The rollers of a glass furnace run in bearings outside its hot chamber, so their necks pass through both side walls. Design the lower half of such a wall. A separate upper half closes it from above and lifts off, because worn rollers are lifted out.

Datums: the plane of the roller axes, and the middle of the furnace.

- Rollers: 29 at a pitch of 150, centred along the wall. Necks are 50 in diameter. The thicker body ends 810 from the middle; it grows by under 1 when hot.
- Steel casing: inner face at 888 from the middle; 4,290 long between its ends.
- Hearth, on which the wall stands: 250 below the axes.
- Gas pipe, 10 in diameter: 1,950 toward the entry, 70 below the axes. It goes through one wall; its shut end lies 27 deep in the other, and slides 20 further when hot.

The chamber is at 700 C with a slight overpressure of air. Two walls per furnace, 40 a year.

Between the rollers' bodies and the casing there are 78. The wall takes 75 of them and leaves 3, so that a growing roller doesn't rub on its face. The outer 25 are microporous board, which insulates far better than fibre in so little room.

The wall ends exactly at the roller axes, so each neck lies in a half bore. With the upper half off, a roller comes straight up. A wall with full holes would have to be threaded over all 29 necks.

The bores are 50.6 for necks of 50. A gap of 0.3 lets little hot air out toward the bearings. Ceramic fibre board makes so small a gap possible: where a neck does touch, the soft board gives way and beds in, while brick would grind the roller.

The boards are sawn, with half bores at 150 pitch and a hole of 10.2 for the gas pipe. Both walls use the same boards.

The model, in FreeCAD:

```python
"""Lower side lining.

x = 0 is the middle of the furnace, with the entry toward -x; y = 0 is the middle of the wall's thickness, 850.5 from the middle of the furnace.
"""

import FreeCAD as App
import Part
from FreeCAD import Vector

PASS_LINE = 1010  # top of all rollers
SHELL_HALF = 2150
SHELL_Y = 893
CASING_T = 5
SHELL_END_T = 5
LINING_HALF, LINING_Y = SHELL_HALF - SHELL_END_T, SHELL_Y - CASING_T
CHAMBER_Y = 813
SLAB = 250
SIDE_WALL = LINING_Y - CHAMBER_Y  # 50 of fibre on 25 of microporous board, which hold the heat as 160 of fibre would; drawn as one board
SHELL_BOTTOM = 470
HEARTH = SHELL_BOTTOM + CASING_T + SLAB
ROLLER_PITCH = 150
CERAMIC_D = 70
NECK_D = 50
FURNACE_ROLLERS = [k * ROLLER_PITCH for k in range(-14, 15)]
FURNACE_AXIS = PASS_LINE - CERAMIC_D / 2
NECK_ROOM = NECK_D + 0.6
GAS_PIPE_AT = (FURNACE_ROLLERS[1], 905)
GAS_PIPE_D = 10
Y = Vector(0, 1, 0)


def drill(shape, d, points, way, depth):
    return shape.cut([Part.makeCylinder(d / 2, depth, point, way) for point in points])


def necked_wall(z):
    """A side wall that closes round the rollers' necks, whose axes lie on z = 0."""
    wall = Part.makeBox(2 * LINING_HALF, SIDE_WALL, z[1] - z[0], Vector(-LINING_HALF, -SIDE_WALL / 2, z[0]))
    return drill(wall, NECK_ROOM, [Vector(x, -SIDE_WALL / 2, 0) for x in FURNACE_ROLLERS], Y, SIDE_WALL)


piece = necked_wall((HEARTH - FURNACE_AXIS, 0))
piece = drill(piece, GAS_PIPE_D + 0.2, [Vector(GAS_PIPE_AT[0], -SIDE_WALL / 2, GAS_PIPE_AT[1] - FURNACE_AXIS)], Y, SIDE_WALL)

result = piece
Part.show(result)
```
